- First link of a desk robot's folding neck, from the shoulder to the fork that carries the elbow.
- Datum: shoulder axis and the link's middle plane, at rest; X right, Y back, Z up.
- Shoulder: a metal hub enters from the right, with a 20 mm flange at X = 6 and a 19 mm knurl from there to X = −1.8. Beyond it, four screw heads turn within 19.5 mm. Fixed cheeks stand at X = ±6.5.
- Elbow axis at Y = 55.4, Z = 70.9. A 24 mm hub turns round it and must stay clear.
- The fork's halves clamp at X = ±6 with two 4 mm shoulder screws, at Y = 47.4 and 63.4, Z = 51.9. They also fix its position.
- Either joint's servo can stall at 2.9 N m.
- 50 a year.

Both joints turn about X, so the link bends in its own plane. Printed flat in PETG, its layers lie in that plane and bending never pulls them apart.

It is a straight bar, 12 mm thick to fill the clamp and 24 mm deep. It aims at the screws under the elbow, not at the elbow axis, and is cut off 13 mm below that axis, 1 mm clear of the hub.

The knurl's seat is 18.92 mm, an interference of 0.08. Behind it the bore opens to 20.2 mm for the screw heads. That leaves the thinnest walls, 2.5 and 1.9 mm. If the whole stall torque crossed there, each side would carry about 135 N on 28 mm², or 5 MPa.

At the other end, stall puts 2.9 / 0.016 = 181 N on each screw, 3.8 MPa on the plastic. Those holes are reamed to 4 mm, since any play there becomes play at the head.

CAD program (CadQuery, mm):

```python
"""Lower link."""

import math
import cadquery as cq

LEAD_IN = 0.4
LOWER_LENGTH, LOWER_ANGLE = 90, 52
HORN_THREAD = 2.2  # how far the screws go into the horn
LINK_RIGHT = 6
LOWER_LEFT = -6
HUB_R = 12
HORN_X = 12
HORN_SCREW = 16
KNURL_D = 19
KNURL_GRIP = 0.08
HEADS_ROOM = 20.2
HUB_BODY = HORN_SCREW - HORN_THREAD
ELBOW_BOLTS = [(-8, -19), (8, -19)]
LOBE_R = 5
BOLT_D = 4
LINK_END = -13


def polar(radius, angle):
    return radius * math.cos(math.radians(angle)), radius * math.sin(math.radians(angle))


ELBOW_YZ = polar(LOWER_LENGTH, LOWER_ANGLE)
BAR_ANGLE = math.degrees(math.atan2(ELBOW_YZ[1] + ELBOW_BOLTS[0][1], ELBOW_YZ[0]))  # the lower link runs to its clamp, under the elbow axis


def across(x):
    """A workplane square to the neck's axes."""
    return cq.Workplane("YZ", origin=(x, 0, 0))


def hub_seat(left_x):
    """The bore in which a link sits on its hub's knurl, and the room of the horn screws' heads."""
    seat, step = (KNURL_D - KNURL_GRIP) / 2, HORN_X - HUB_BODY
    return (
        cq.Workplane("XY")
        .polyline([
            (LINK_RIGHT, 0),
            (LINK_RIGHT, seat + LEAD_IN),
            (LINK_RIGHT - LEAD_IN, seat),
            (step, seat),
            (step, HEADS_ROOM / 2),
            (left_x, HEADS_ROOM / 2),
            (left_x, 0),
        ])
        .close()
        .revolve(360, (0, 0, 0), (1, 0, 0))
    )


def lower_link_blank():
    width = LINK_RIGHT - LOWER_LEFT
    bar = (
        across(LOWER_LEFT)
        .transformed(rotate=(0, 0, BAR_ANGLE))
        .center(LOWER_LENGTH - HUB_R, 0)
        .rect(2 * LOWER_LENGTH, 2 * HUB_R)
        .extrude(width)
        .edges("|X")
        .fillet(7)
    )
    end_y = ELBOW_YZ[0] + ELBOW_BOLTS[1][0] + LOBE_R
    end_z = ELBOW_YZ[1] + LINK_END
    room = (
        across(LOWER_LEFT)
        .center(end_y - LOWER_LENGTH, end_z - LOWER_LENGTH)
        .rect(2 * LOWER_LENGTH, 2 * LOWER_LENGTH)
        .extrude(width)
    )
    return bar.intersect(room).edges("|X and >Y").fillet(3)


link = (
    lower_link_blank()
    .faces("|X")
    .edges()
    .chamfer(0.6)
    .cut(hub_seat(LOWER_LEFT))
    .copyWorkplane(across(LINK_RIGHT))
    .pushPoints([(ELBOW_YZ[0] + y, ELBOW_YZ[1] + z) for y, z in ELBOW_BOLTS])
    .hole(BOLT_D)
)

result = link
```
